In front of a small fixed-focus camera we need a clear cover that keeps fingers and dust off the lens.

Measure from the flat annular seat that it rests on, outward along the lens axis.

- A bezel surrounds it with a bore of 11.8 mm.
- The bezel's lip holds it down. The lip's inner face must come to rest 1.1 mm above the seat, on the cover alone, with an opening of 10.7 mm there.
- The lip's outer face is at 1.7 mm; the cover should stay below it, so that it isn't scratched when laid on a table.
- Styling wants a gently domed outside.
- It must not shift the camera's focus noticeably.
- No marks from manufacture may show inside the opening.
- 200,000 a year.

Acrylic is clear and moulds well against polished steel, so this is an injection moulding. The disc is 11.6 mm across, 0.1 mm clear all round in the bezel, and its flat rim is 1.1 mm thick, which sets the lip's height.

A dome with a flat back would be a lens. I give both faces the same radius and rise, 0.4 mm over 5.05 mm, which is about 32 mm radius. The remaining power is 0.49² × 1.1 / (1.49 × 32²) per mm, or 0.17 dioptre, too little to matter. The crown reaches 1.5 mm, 0.2 below the lip's outer face.

The gate has to leave its mark somewhere. I cut a flat 0.25 mm deep into the rim for it (`GATE_FLAT`). The lip's opening is 5.35 mm in radius, and the disc can shift by its 0.1 mm of clearance. A flat 0.4 deep would lie 5.4 from the axis, covered while the disc sits centred, but the shift would bring it to 5.3, and then 0.05 mm of it would show in the opening. At 0.25 deep the flat lies 5.55 from the axis, stays at least 0.1 under the lip, and leaves a stub 0.25 even with the disc against the bore.

CAD program (build123d, mm):

```python
"""Lens window. A dome of even thickness: its faces have one radius, so it has next to no power and leaves the module's focus alone.
+z points outward along the lens axis, and the seat is at z = 11.2."""

from build123d import *

SLIP = 0.1  # each side of what drops into a moulded seat
SPIGOT_END = 11.2
BEZEL_BORE = 11.8
BEZEL_MOUTH = 11.1
WINDOW_T = 1.1
WINDOW_RISE = 0.4
GATE_FLAT = 0.25  # on the window's rim, under the bezel's lip even when the disc shifts by SLIP: room for what is left of the gate

r, clear, top = BEZEL_BORE / 2 - SLIP, BEZEL_MOUTH / 2 - 0.5, SPIGOT_END + WINDOW_T
with BuildPart() as window:
    with BuildSketch(Plane.XZ):
        with BuildLine():
            for z in (SPIGOT_END, top):
                TangentArc((0, z + WINDOW_RISE), (clear, z), tangent=(1, 0))
            Polyline((clear, SPIGOT_END), (r, SPIGOT_END), (r, top), (clear, top))
            Line((0, SPIGOT_END + WINDOW_RISE), (0, top + WINDOW_RISE))
        make_face()
    revolve(axis=Axis.Z)
    split(bisect_by=Plane.YZ.offset(r - GATE_FLAT), keep=Keep.BOTTOM)

result = window.part
```
